In the elbow joints of a robot arm, one part holds the reducer's thin steel cup against the output ring, keeps the wires away from the spinning motor, and turns the angle encoder at the far end. Measured from the cup's inner face: cup and ring have a 17 mm bore that runs 16 mm back; the cup's hub is 40 mm across; six M6 screws on a 30 mm circle come through it and stand 6.2 mm proud. A 17 x 5 mm ball bearing that steadies the motor's shaft begins 16 mm forward, and beyond it, from 22 mm forward, that shaft leaves an 18 mm bore. The encoder's hub, bored 16.54 mm, has to stop at 91.1 mm. A plug 7.5 mm across corners must pass through. The motor turns at 3,000 rpm; the joint's torque takes another path. We need 120 a year.

This shaft clamps and guides, and carries no drive torque, so it can be thin. I turn it from C45 steel, drill it through and grind the seats.

A flange 40 mm across and 7 thick covers the cup's hub and holds six M6 threads; the screws engage 6.2 mm, about one diameter. Behind it a 16.99 mm spigot centres cup and ring and ends 0.5 mm short of their bore's end. A grinding wheel can't cut a sharp corner between spigot and flange: the fillet it leaves would hold the cup off the flange. So the spigot has a relief groove against the flange, 2 mm wide and 0.2 mm deep. Its corner radius may be 0.2 mm at most, or it would reach out past the spigot and still lift the cup. Half of the cup's 4 mm thick hub still sits on the spigot.

In front, a 19.4 mm collar ends 0.3 mm before the bearing, so the bearing floats and isn't squeezed when the shafts warm up. Its seat is also 16.99 mm. From there the tube drops to 16.5 mm, which leaves 0.75 mm all round inside the motor's shaft and 0.04 mm on diameter in the encoder's hub.

The 13 mm bore passes the plug easily and leaves a 1.75 mm wall. Its ends are chamfered, because wires twist against them. Overall length is 106.6 mm.

CAD program (build123d, mm):

```python
"""Medium output shaft."""

from functools import cache
from math import cos, radians, sin
from build123d import *

BEARINGS = {6801: (12, 21, 5), 6803: (17, 26, 5), 6805: (25, 37, 7), 6807: (35, 47, 7)}
FLOAT = 0.01
LEAD_IN = 0.5
RELIEF_WIDTH, RELIEF_DEPTH = 2, 0.2  # the grinding wheel's run-out at the flange; corner radius 0.2 at most


class JointSize:
    """One size of joint. z runs from the joint's output face toward the encoder. The cup's inner face is at cup_z + hub, which is z = 28 in the medium size."""

    def __init__(self, mouth_z, out_screw, out_at, cup_z, gear_z, spline, hub_r, hub, clamp, web_z, cable_bore, front_bearing, rear_bearing):
        self.out_screw, self.out_at = out_screw, out_at
        self.cup_z, self.hub_r, self.hub, self.clamp = cup_z, hub_r, hub, clamp
        self.cable_bore, self.front_bearing = cable_bore, front_bearing
        self.nose_z = mouth_z + NOSE
        self.wave_z = gear_z - spline
        self.floor_z = web_z + BEARINGS[rear_bearing][2] + BEARING_LIP
        self.board_z = self.floor_z + LOWER_PILLAR
        self.tether_z = self.board_z + BOARD + UPPER_PILLAR


BEARING_LIP = 2
LOWER_PILLAR, UPPER_PILLAR, BOARD = 8, 12, 1.6
NOSE = 2
END_FLOAT = 0.3
HUB_COLLAR = 3.5
OUT_ANGLES = [30 + 60 * k for k in range(6)]
MEDIUM = JointSize(
    mouth_z=10, out_screw=6, out_at=15, cup_z=24, gear_z=55, spline=11, hub_r=20, hub=4, clamp=7,
    web_z=85, cable_bore=13, front_bearing=6803, rear_bearing=6805)
DOWN = (Align.CENTER, Align.CENTER, Align.MAX)


def polar(radius, angle, z=0):
    return radius * cos(radians(angle)), radius * sin(radians(angle)), z


def around(radius, angles, z=0):
    return [Pos(polar(radius, angle, z)) for angle in angles]


def half_section(*corners):
    """A turned piece's outline, as (radius, z) corners."""
    with BuildSketch(Plane.XZ) as section:
        with BuildLine():
            Polyline(*corners, close=True)
        make_face()
    return section.sketch


def holes(places, d, depth):
    """Flat-bottomed or through holes, each into its place's -z."""
    with Locations(*places):
        Cylinder(d / 2, depth, align=DOWN, mode=Mode.SUBTRACT)


def output_shaft(j):
    """Clamps the flexible cup, guards the cables and turns the absolute encoder. The rotor's front bearing floats on it."""
    (ring_d, _, width), bore, clamp_z = BEARINGS[j.front_bearing], j.cable_bore / 2, j.cup_z + j.hub
    seat, collar, tube = (ring_d - FLOAT) / 2, ring_d / 2 + 1.2, ring_d / 2 - 0.25
    start, seat_z, seat_end, end = j.nose_z + 0.5, j.wave_z - END_FLOAT, j.wave_z + width + 1, j.tether_z + HUB_COLLAR
    with BuildPart() as part:
        revolve(half_section((bore, start + LEAD_IN), (bore + LEAD_IN, start), (seat - LEAD_IN, start), (seat, start + LEAD_IN), (seat, clamp_z - RELIEF_WIDTH),
                             (seat - RELIEF_DEPTH, clamp_z - RELIEF_WIDTH), (seat - RELIEF_DEPTH, clamp_z),
                             (j.hub_r, clamp_z), (j.hub_r, clamp_z + j.clamp), (collar, clamp_z + j.clamp), (collar, seat_z), (seat, seat_z),
                             (seat, seat_end), (tube, seat_end + 1), (tube, end - 0.3), (tube - 0.3, end), (bore + LEAD_IN, end), (bore, end - LEAD_IN)))
        holes(around(j.out_at, OUT_ANGLES, clamp_z + j.clamp), j.out_screw, j.clamp)
    return part.part


@cache
def make_medium_output_shaft():
    return output_shaft(MEDIUM)


result = make_medium_output_shaft()
```
